- Roof over the drive opening of a wet grinder's sliding table; it travels with the table and sheds water and silicon slurry into a pan.
- Datum: the chuck's axis and face; heights are below that face, y runs along the travel.
- Rests on two brackets at 60 mm, with M4 threads at x ±170, y −119 and 154.
- Bellows join the brackets at y −138 and 173. They are 380 mm wide and reach up to 64 mm.
- The opening's upright edges stand at x ±167, tops at 88 mm. Water must not get over them.
- Beside the path, screw heads at x −207 reach up to 114 mm, and a post begins at x −222.
- Above turns a table of 304 mm diameter, lowest edge at 54 mm. Its 110 mm drive flange comes up inside a 200 mm collar, welded on here.
- Carries six deck posts, M3, at x ±196, y 0 and ±183.
- 50 a year.

The part has to overlap the opening's edges without touching anything beside the path. I bend it from 2 mm 304 sheet: a flat top 420 × 384 mm with a skirt down its left and right sides.

The skirts end 110 mm below the chuck's face. That is 22 mm below the opening's edges, so spray has to climb to get in, and still 4 mm above the screw heads. At x ±210 they clear the bellows by 18 mm inside and the post by 12 mm outside. The top laps 54 mm over the front bellows' end and 19 mm over the rear one's. It lies 4 mm under the turning table's edge.

The ends stay open for the bellows, so two bends are enough. A 200 mm hole matches the collar. Ten clearance holes take the bracket and post screws; the posts stand close to the skirts, where the sheet is stiffest.

CAD program (OpenSCAD, mm):

```openscad
// Table cover. Its skirts hang 22 below the coamings' edges, and lap over the ends of both bellows.

$fn = 96;
eps = 0.01;

M3_CLEARANCE = 3.4;
M4_CLEARANCE = 4.5;
DECK_POSTS = [[-196, 196], [0, -183, 183]];
COVER_X = 210;
COVER_Y = 192;
COVER_Z = -58;
COLLAR_D = 204;
SADDLE_Y = [-135, 170];
COVER_SKIRT = 52;
WET_T = 2;
COVER_SCREWS = [[-170, 16], [170, 16]];

// A block in (x, z) with rounded upper corners.
module rounded_top(half, top, bottom, r) {
    hull() {
        for (x = [-half + r, half - r])
            translate([x, top - r]) circle(r);
        translate([-half, bottom]) square([2 * half, 1]);
    }
}

// A sheet with its low and high x edges folded down, with square bends of inner radius t.
module tray(half_x, half_y, face, depth, t) {
    rotate([90, 0, 0])
        linear_extrude(2 * half_y, center = true)
            difference() {
                rounded_top(half_x, face, face - depth, 2 * t);
                rounded_top(half_x - t, face - t, face - depth - eps, t);
            }
}

// A hole through the top sheet.
module drill(d) {
    translate([0, 0, COVER_Z - WET_T - eps])
        cylinder(d = d, h = WET_T + 2 * eps);
}

difference() {
    tray(COVER_X, COVER_Y, COVER_Z, COVER_SKIRT, WET_T);

    drill(COLLAR_D - 2 * WET_T, $fn = 360);

    for (x = DECK_POSTS[0], y = DECK_POSTS[1])
        translate([x, y, 0]) drill(M3_CLEARANCE);

    // The brackets face each other.
    for (i = [0, 1])
        translate([0, SADDLE_Y[i], 0])
            rotate([0, 0, 180 * i])
                for (p = COVER_SCREWS)
                    translate(p) drill(M4_CLEARANCE);
}
```
